The front end of a 3 kW servomotor holds its bearing and seal and bolts it to the machine. Distances run rearwards from the flange face.

- Machine: FF165 flange, 155 square, spigot 130 j6 x 3.5, four M10 clearance holes on a 165 circle; M10 x 30 screws with washers 18 mm across and 1.6 mm thick, which must engage at least 16 mm in the machine.
- Ball bearing 35 x 72 x 17 from 15 to 32. It must float on a wave spring 2.5 high in front of it.
- Shaft seal 35 x 47 x 7 from 1.5 to 8.5.
- Aluminium stator shell from 35 on: register 143, 5 deep, sealed by an O-ring. M6 tie screws at (±70.5, ±40) reach forward to 20.5.
- End windings between 48 and 65 mm radius reach forward to 31; keep 3 mm of air.
- Thread for an M8 eye bolt on top.
- Up to 100 °C, IP65, 51 Nm peak. 2,000 a year.

The shield carries heat from motor to machine as well as load, so it is aluminium. A356 in a gravity die suits 2,000 a year and gives sound metal for threads and seal faces.

The flange is 12 mm thick, and 11.5 under the washers: with a 1.6 mm washer an M10 x 30 screw then has 16.9 mm of thread left for the machine. Behind it the body narrows to a 146 mm round with four flat lobes, which hold the tie screws' M6 threads. The washers lie only 0.2 mm from this round, and the corner there is drawn sharp; cast with the R 2 that it needs, it would lift their edge by 1 mm. Four spot faces, 19 mm across and down to 11.5 from the flange face, therefore give the washers a flat seat; their cutter takes up to 0.3 mm off the round.

A central hub has the 72 mm bearing bore from the rear, down to 12.5, which leaves room for the spring before the bearing at 15. The 47 mm seal bore comes from the front. Round the hub a deep well takes the end windings, and eight 4 mm ribs tie the hub to the rim.

The eye bolt's thread would break into the well, so a boss closes its end; it stops at 28, 3 mm from the windings. The bolt's sunk seat is 22 mm across: one of 20 mm would leave the 20 mm collar of a DIN 580 M8 eye bolt no play, so that it might catch on the rim and not bear flat. The rear spigot carries a groove for a 1.5 mm O-ring.

The model, in build123d:

```python
"""Front shield."""

import functools
import math
from build123d import *

J6 = 0.01
PILOT = 0.04
LEAD = 0.5  # lead-in chamfer
PITCH = {3: 0.5, 4: 0.7, 5: 0.8, 6: 1.0, 8: 1.25, 10: 1.5, 12: 1.75}
CORE_DRILL = {3: 2.5, 4: 3.3, 5: 4.2, 6: 5.0, 8: 6.8, 10: 8.5, 12: 10.2}
CLEAR = {3: 3.4, 4: 4.5, 5: 5.5, 6: 6.6, 8: 9.0, 10: 11.0, 12: 13.5}
DIE_STOCK = 1.3
DIE_DRAFT = 1.0
FRAME = 155
FLANGE_T, FLANGE_CORNER, FLANGE_EDGE = 12, 14, 1
BOLT_CIRCLE = 165  # IEC 60072 flange FF165
WASHER_SEAT = (19, 11.5)  # spot faces that clear the casting's R 2 from under the washers: across, distance from the flange face
SPIGOT_D, SPIGOT_H = 130, 3.5  # IEC 60072, j6
LOBE, LOBE_EDGE = 96, 4.5  # the four flat lobes and their chamfers
SHIELD_L, SHIELD_ROUND = 35, 146
SCALLOP = ((62, 42), (64.5, 34))  # room for the tie screws' key
TIE_AT = (70.5, 40)
EYE_THREAD_AT, EYE_SEAT = (31, 21), (22, 1)  # for a DIN 580 M8 eye bolt on top of the front shield, and the flat seat for its 20 mm collar: across, depth
SEAM_L = 5
SEAM_GROOVE = (1.6, 2.2, 1.2)
FRONT_SEAM_D = 143
FRONT_BEARING, X_FRONT_BEARING = (35, 72, 17), 15  # 6207; it floats against the wave spring
MOTOR_SEAL, X_MOTOR_SEAL, WAVE_SPRING = (35, 47, 7), 1.5, (61, 71.8, 2.5)
UP = (Align.CENTER, Align.CENTER, Align.MIN)
DOWN = (Align.CENTER, Align.CENTER, Align.MAX)


def polar(r, degrees):
    return r * math.cos(math.radians(degrees)), r * math.sin(math.radians(degrees))


def around(r, count, start=0):
    return [polar(r, start + 360 * k / count) for k in range(count)]


def corners(at):
    return [(at[0], at[1]), (-at[0], at[1]), (-at[0], -at[1]), (at[0], -at[1])]


def half_section(points, blend=0):
    """A closed (radius, z) outline to revolve about Z; blend rounds its corners."""
    with BuildSketch(Plane.XZ) as section:
        Polygon(*points, align=None)
        if blend:
            fillet([v for v in section.vertices() if v.X > 0], blend)
    return section.sketch


def turn_off(line, air):
    """Takes off what lies between a turned line and the level z = air."""
    revolve(half_section([*line, (line[-1][0], air), (line[0][0], air)]), Axis.Z, mode=Mode.SUBTRACT)


def groove(r0, r1, z0, z1):
    revolve(half_section([(r0, z0), (r1, z0), (r1, z1), (r0, z1)]), Axis.Z, mode=Mode.SUBTRACT)


def drilled(d, depth):
    Cylinder(d / 2, depth, align=DOWN, mode=Mode.SUBTRACT)


def drill_depth(d, depth):
    return depth + 2.5 * PITCH[d]


def tapped(d, depth):
    drilled(d, depth)
    drilled(CORE_DRILL[d], drill_depth(d, depth))


def level(z, way=1):
    """The plane at z whose normal points along +Z or -Z."""
    return Plane((0, 0, z), x_dir=(1, 0, 0), z_dir=(0, 0, way))


def seam_groove(d, z, way, size=SEAM_GROOVE):
    start, width, depth = size
    return d / 2 - depth, d / 2 + 0.5, *sorted((z + way * start, z + way * (start + width)))


def spigot_line(d, z, way, length, inner, outer, play=PILOT):
    """The turned line over a spigot's end and side to the joint face at z."""
    r, tip = (d - play) / 2, z + way * length
    return [(inner, tip), (r - LEAD, tip), (r, tip - way * LEAD), (r, z), (outer, z)]


def bore_line(z, way, *steps):
    """The turned line into a mouth at z, down steps (diameter, to z); the last is only where the floor ends."""
    line = []
    for (d, floor), (next_d, _) in zip(steps, steps[1:]):
        c = min(LEAD, 0.3 * (line[-1][0] * 2 - d)) if line else LEAD
        line += [(d / 2 + c, z), (d / 2, z - way * c), (d / 2, floor)]
        z = floor
    return line + [(steps[-1][0] / 2, z)]


FLANGE_HOLES = around(BOLT_CIRCLE / 2, 4, 45)
FLANGE_REACH, LOBE_REACH = 106, 98  # radii that clear a flange and a lobed section


def lobed(z, round_d, top, side, scalloped=False):
    """The motor's section: a round with a flat lobe on each side."""
    with BuildSketch(Plane.XY.offset(z)) as outline:
        Circle(round_d / 2)
        Rectangle(top, FRAME)
        Rectangle(FRAME, side)
        chamfer([v for v in outline.vertices() if max(abs(v.X), abs(v.Y)) > FRAME / 2 - 0.1], LOBE_EDGE)
        if scalloped:
            (x0, y0), (x1, y1) = SCALLOP
            for sx, sy in corners((1, 1)):
                points = [(2 * x0 - x1, 2 * y0 - y1), (x1, y1), (FRAME / 2, y1), (FRAME / 2, 2 * y0 - y1)]
                Polygon(*[(sx * x, sy * y) for x, y in points][:: sx * sy], align=None, mode=Mode.SUBTRACT)
    return outline.sketch


def square_flange(z):
    with BuildSketch(Plane.XY.offset(z)) as outline:
        Rectangle(FRAME, FRAME)
        chamfer(outline.vertices(), FLANGE_CORNER)
    return outline.sketch


def cast_spigot(d, z, way, length):
    """The cone of metal from which a spigot is turned."""
    r, tip = d / 2 + DIE_STOCK, z + way * (length + DIE_STOCK)
    revolve(half_section([(0, z), (r, z), (r - 0.2, tip), (0, tip)]), Axis.Z)


def radial_ribs(count, start, r0, r1, z, height, width):
    with BuildSketch(Plane.XY.offset(z)) as ribs:
        with PolarLocations((r0 + r1) / 2, count, start):
            Rectangle(r1 - r0, width)
    extrude(ribs.sketch, height, taper=2)


SHIELD_HUB_END, SHIELD_LAND = 34, X_FRONT_BEARING - WAVE_SPRING[2]
SHIELD_FRONT_ROOM = [(0, -DIE_STOCK), (29, -DIE_STOCK), (31, 4), (57, 4), (60, -8), (0, -8)]
SHIELD_REAR_ROOM = [(0, SHIELD_LAND + DIE_STOCK), (34, SHIELD_LAND + DIE_STOCK), (34.8, SHIELD_HUB_END + 5), (0, SHIELD_HUB_END + 5)]
SHIELD_WELL = [(42, 9), (67.5, 9), (68.6, 46), (40.7, 46)]  # 3 mm of air round the end windings
SHIELD_FRONT = spigot_line(SPIGOT_D, 0, -1, SPIGOT_H, 57, FLANGE_REACH, J6)
SHIELD_SEAL_BORE = [(32, 0)] + bore_line(0, -1, (MOTOR_SEAL[1], X_MOTOR_SEAL + MOTOR_SEAL[2]), (44, SHIELD_LAND + 1), (0, 0))
SHIELD_BACK = spigot_line(FRONT_SEAM_D, SHIELD_L, 1, SEAM_L, 66, LOBE_REACH)
SHIELD_BEARING_BORE = [(43, SHIELD_HUB_END)] + bore_line(SHIELD_HUB_END, 1, (FRONT_BEARING[1], SHIELD_LAND), (0, 0))
SHIELD_SEAM_GROOVE = seam_groove(FRONT_SEAM_D, SHIELD_L, 1)
TIE_THREAD, EYE_THREAD = 16, 15
EYE_BOSS_AT, EYE_BOSS_R, EYE_BOSS_END = (EYE_THREAD_AT[0], 64), 10, 28  # in the well, round the blind end of the eye bolt's thread


@functools.cache
def front_shield_casting():
    with BuildPart() as casting:
        extrude(square_flange(-DIE_STOCK), FLANGE_T + DIE_STOCK, taper=DIE_DRAFT)
        extrude(lobed(-DIE_STOCK, SHIELD_ROUND + 1, LOBE + 1, LOBE + 1), SHIELD_L + 2 * DIE_STOCK, taper=DIE_DRAFT)
        cast_spigot(SPIGOT_D, -DIE_STOCK, -1, SPIGOT_H - DIE_STOCK)
        cast_spigot(FRONT_SEAM_D, SHIELD_L + DIE_STOCK, 1, SEAM_L - DIE_STOCK)
        revolve(half_section(SHIELD_FRONT_ROOM, 1.5), Axis.Z, mode=Mode.SUBTRACT)
        revolve(half_section(SHIELD_WELL, 2), Axis.Z, mode=Mode.SUBTRACT)
        with Locations((0, 0, SHIELD_HUB_END + DIE_STOCK)):
            Cylinder(50, 20, align=UP, mode=Mode.SUBTRACT)
        radial_ribs(8, 22.5, 39, 69, 7, 17, 4)
        with BuildSketch(level(SHIELD_WELL[0][1] - 2)):
            with Locations(EYE_BOSS_AT):
                Circle(EYE_BOSS_R)
        extrude(amount=EYE_BOSS_END - SHIELD_WELL[0][1] + 2, taper=2)
        revolve(half_section(SHIELD_REAR_ROOM, 1.5), Axis.Z, mode=Mode.SUBTRACT)
    return casting.part


def flange_face():
    """The flange's outline inside its bevelled edge, carried on a little in front of the face."""
    with BuildSketch(level(-LEAD)) as face:
        add(square_flange(0))
        offset(amount=-FLANGE_EDGE - LEAD, kind=Kind.INTERSECTION)
    return face.sketch


with BuildPart() as shield:
    add(front_shield_casting())
    turn_off(SHIELD_FRONT, -10)
    turn_off(SHIELD_SEAL_BORE, -10)
    turn_off(SHIELD_BACK, 50)
    turn_off(SHIELD_BEARING_BORE, 50)
    groove(*SHIELD_SEAM_GROOVE)
    with BuildPart(mode=Mode.PRIVATE) as edge:
        with Locations(level(-LEAD)):
            Box(2 * FRAME, 2 * FRAME, FLANGE_EDGE + 2 * LEAD, align=UP)
        extrude(flange_face(), FLANGE_EDGE + 2 * LEAD, taper=-45, mode=Mode.SUBTRACT)
    add(edge.part, mode=Mode.SUBTRACT)
    with Locations(level(SHIELD_L)), Locations(*FLANGE_HOLES):
        drilled(CLEAR[10], SHIELD_L)
        drilled(WASHER_SEAT[0], SHIELD_L - WASHER_SEAT[1])  # the cutter comes from the rear, along the round
    with Locations(level(SHIELD_L)), Locations(*corners(TIE_AT)):
        tapped(6, TIE_THREAD)
    with Locations(Plane((EYE_THREAD_AT[0], FRAME / 2, EYE_THREAD_AT[1]), z_dir=(0, 1, 0))):
        tapped(8, EYE_THREAD)
        drilled(*EYE_SEAT)

result = shield.part
```
